Behind a gearbox on an underwater probe head, a hollow 25 mm shaft comes out and turns slowly, with hoses running into its end. This part closes the gearbox there and covers an encoder. From the gearbox's rear face, a recess 65 mm in diameter goes 10 mm in. The encoder, 52 mm in diameter and 16 mm long, stands on the recess's floor, so it projects 6 mm. Four M6 threads lie on a 68 mm square. The shaft ends 38 mm behind the face and must stay open. Outside is water at 2 bar; inside must stay dry. Four a year are made.

Two leak paths must be shut: the joint with the gearbox and the turning shaft. Every surface that matters is round and on one axis, so the cap is turned from 6061.

A 64.9 mm spigot enters the recess. Its groove has a 60 mm root for an O-ring of 3 mm cord, which the 65 mm recess squeezes to 2.5 mm. The spigot is 9.5 mm long, 0.5 mm less than the recess's depth: at the full 10 mm, ordinary tolerances could let it strike the floor before the flange meets the gearbox. At the other end a 47 mm bore, 15 mm deep, takes two 25 × 47 × 7 mm lip seals, so a second lip stands behind the first. Both must be of the pressure type, for 5 bar, and face the water: a plain lip seal takes only about 0.5 bar. The model still gives only the seals' size, not their type or which way they face.

Between them is a room 54 mm wide and 18.5 mm deep, which clears the encoder by 1 mm round it and 3 mm at its end. The cap stands 28 mm high, so the shaft's end projects by 10 mm for the hoses.

A 114 mm flange, 12 mm thick, takes the four M6 screws. Water presses it on with about 570 N.

The part in OpenSCAD (millimetres):

```openscad
// Spindle cap. Covers the encoder, and seals the spindle's rear end with two lips.

$fn = 192;
eps = 0.01;

ROLL_SCREW_SQUARE = 68;
HOUSING_D = 70;
HOUSING_FLANGE_D = 114;
HOUSING_FLANGE_T = 12;
ROLL_RECESS = [65, 10];
ROLL_ENCODER = [52, 16];
SPINDLE_CAP_L = 28;
SPINDLE_SEAL = [25, 47, 7];
CLEAR_6 = 6.6;
LEAD_IN = 0.8;
RUNNING = 0.1;
SPIGOT_GAP = 0.5;  // keeps the spigot off the recess's floor, so that the flange seats

function corners(length, width) =
    [for (x = [-1, 1], y = [-1, 1]) [x * length / 2, y * width / 2]];

module holes(d, spots, depth) {
    for (p = spots)
        translate([p[0], p[1], -eps])
            cylinder(d = d, h = depth + 2 * eps);
}

function toward(a, b, distance) = a + (b - a) * distance / norm(b - a);

// Section of a turned piece from [diameter, z] corners; a third number chamfers that corner.
module half_section(points) {
    flat = [for (p = points) [p[0] / 2, p[1]]];
    n = len(flat);
    polygon([
        for (k = [0 : n - 1])
            each len(points[k]) > 2
                ? [toward(flat[k], flat[(k + n - 1) % n], points[k][2]),
                   toward(flat[k], flat[(k + 1) % n], points[k][2])]
                : [flat[k]]
    ]);
}

ROLL_HOLES = corners(ROLL_SCREW_SQUARE, ROLL_SCREW_SQUARE);

// Corners of a spigot with an O-ring; it seals in a recess of the roll gearbox that ends at z = end, and stops short of its floor.
function roll_spigot(end) =
    let (
        bore = ROLL_RECESS[0],
        depth = ROLL_RECESS[1],
        middle = end + depth / 2,
        d = bore - RUNNING,
        root = bore - 5
    )
    [
        [d, end + SPIGOT_GAP, LEAD_IN],
        [d, middle - 2],
        [root, middle - 2],
        [root, middle + 2],
        [d, middle + 2],
        [d, end + depth]
    ];

room = ROLL_ENCODER[0] + 2;
seat = SPINDLE_SEAL[1];
floor_z = SPINDLE_CAP_L - 2 * SPINDLE_SEAL[2] - 1;

module cap() {
    difference() {
        rotate_extrude()
            half_section([
                [room, SPIGOT_GAP - ROLL_RECESS[1], 0.5],
                each roll_spigot(-ROLL_RECESS[1]),
                [HOUSING_FLANGE_D, 0],
                [HOUSING_FLANGE_D, HOUSING_FLANGE_T, 1],
                [HOUSING_D, HOUSING_FLANGE_T],
                [HOUSING_D, SPINDLE_CAP_L, 3],
                [seat, SPINDLE_CAP_L, LEAD_IN],
                [seat, floor_z],
                [36, floor_z],
                [36, floor_z - 4],
                [room, floor_z - 4]
            ]);
        holes(CLEAR_6, ROLL_HOLES, HOUSING_FLANGE_T);
    }
}

cap();
```
